This is the carrier of a stainer's loading drawer, which opens 210 mm. It joins the front panel, the slides and a drip pan. Datum: the drawer's centreline, y back from the machine's face, z up from the bench.

- Front panel: its back is at y 28, 149.5 wide, z 30 to 283.5. The hand pull is open at the back above z 227; cover most of that. Its back has M4 inserts at x ±45.25, z 150 and 204.
- Slides: their mounting faces are at x ±65.25, with M4 threads at y 69 and 299, z 61.
- Drip pan: 130.5 wide, y 55.5 to 194.5, underside at z 106.5. It is welded to the carrier and holds two full baths, 15 N.
- Sensor: looks at the carrier's right side at y 180, z 92, and must lose sight of it once the drawer is 2 mm open.
- Fixed basin: behind y 196, underside at z 84.5. The machine's base is at z 36.

Hands pull with up to 25 N. Solvents may drip on it. 200 a year.

One folded sheet links panel, slides and pan: 2 mm stainless 304, laser-cut and bent, which solvent drips do not harm.

The floor lies at z 106.5 under the pan. At the front the sheet turns up to z 266.5, behind the panel. Four M4 screws hold the panel there, and the same upright covers most of the pull's open back. It is 114.5 mm wide, 8 mm short of the tray's edge on each side, and the side folds start 8 mm behind its face, so the bends do not meet at the corners.

The sides turn down to z 46 and carry the slides on their outer faces. They keep their full height only to y 182. The sensor looks at y 180, so it loses the edge after 2 mm of travel. From there to y 334 each side is a strip from z 46 to 76. It reaches the slide's rear screw, stays below the sensor's line of sight and passes 8.5 mm under the basin.

CAD program (OpenSCAD, mm):

```openscad
/* Load tray. Here x is measured from the machine's middle; the drawer's centreline lies at x -368.75. */

$fn = 96;

STEEL = 2;  // sheet thickness; each bend has an inner radius of one thickness
THIN = 1.5;
PITCH = 66.5;
LOAD = [-402, -402 + PITCH];
DECK_Z = 113;
GRID_T = 5;
PAN_Z = DECK_Z - GRID_T - THIN;
DRAWER_HALF = PITCH + 8.75;
FRONT_T = 28;
FRONT_TOP = 283.5;
RUNNER_T = 10;
RUNNER_L = 300;
RUNNER_Y = 34;
RUNNER_Z = 61;
DRAWER_SENSOR_Y = 180;
AJAR = 2;  // the tray's side leaves its sensor when the drawer is this far open
CLEARANCE = 4.5;  // M4

x = (LOAD[0] + LOAD[1]) / 2;
half = DRAWER_HALF - RUNNER_T;
y = [FRONT_T + 8, DRAWER_SENSOR_Y + AJAR];
lap = 1;  // overlap of joined sheets
eps = 0.1;

// A square bend and its leg. The outer corner is at the origin; the sheet lies toward +x, the leg stands long toward +y.
module flange(along, long, t = STEEL, r = STEEL) {
    steps = $fn / 4;
    linear_extrude(along)
        polygon(concat(
            [[r + t + lap, 0]],
            [for (i = [0 : steps]) let (a = 270 - 90 * i / steps)
                [r + t + (r + t) * cos(a), r + t + (r + t) * sin(a)]],
            [[0, long], [t, long]],
            [for (i = [0 : steps]) let (a = 180 + 90 * i / steps)
                [r + t + r * cos(a), r + t + r * sin(a)]],
            [[r + t + lap, t]]
        ));
}

module side() {
    translate([half, y[1], PAN_Z])
        rotate([90, 180, 0])
            flange(y[1] - y[0], PAN_Z - RUNNER_Z + 15);
    translate([half - STEEL, y[1] - lap, RUNNER_Z - 15])
        cube([STEEL, RUNNER_Y + RUNNER_L - y[1] + lap, 30]);
}

module front_holes() {
    for (i = [-1, 1], j = [-1, 1])
        translate([i * (DRAWER_HALF - 30), FRONT_T - eps, 177 + j * 27])
            rotate([-90, 0, 0])
                cylinder(d = CLEARANCE, h = STEEL + 2 * eps);
}

module runner_holes() {
    for (s = [-1, 1], hole_y = [35, 265])
        translate([s * (half - STEEL / 2), RUNNER_Y + hole_y, RUNNER_Z])
            rotate([0, 90, 0])
                cylinder(d = CLEARANCE, h = STEEL + 2 * eps, center = true);
}

translate([x, 0, 0])
    difference() {
        union() {
            translate([-half + 2 * STEEL, FRONT_T + 2 * STEEL, PAN_Z - STEEL])
                cube([2 * half - 4 * STEEL, y[1] - FRONT_T - 2 * STEEL, STEEL]);
            // covers most of the pull's open back
            translate([-half + 8, FRONT_T, PAN_Z - STEEL])
                rotate([90, 0, 90])
                    flange(2 * half - 16, FRONT_TOP - 15 - PAN_Z);
            side();
            mirror([1, 0, 0]) side();
        }
        front_holes();
        runner_holes();
    }
```
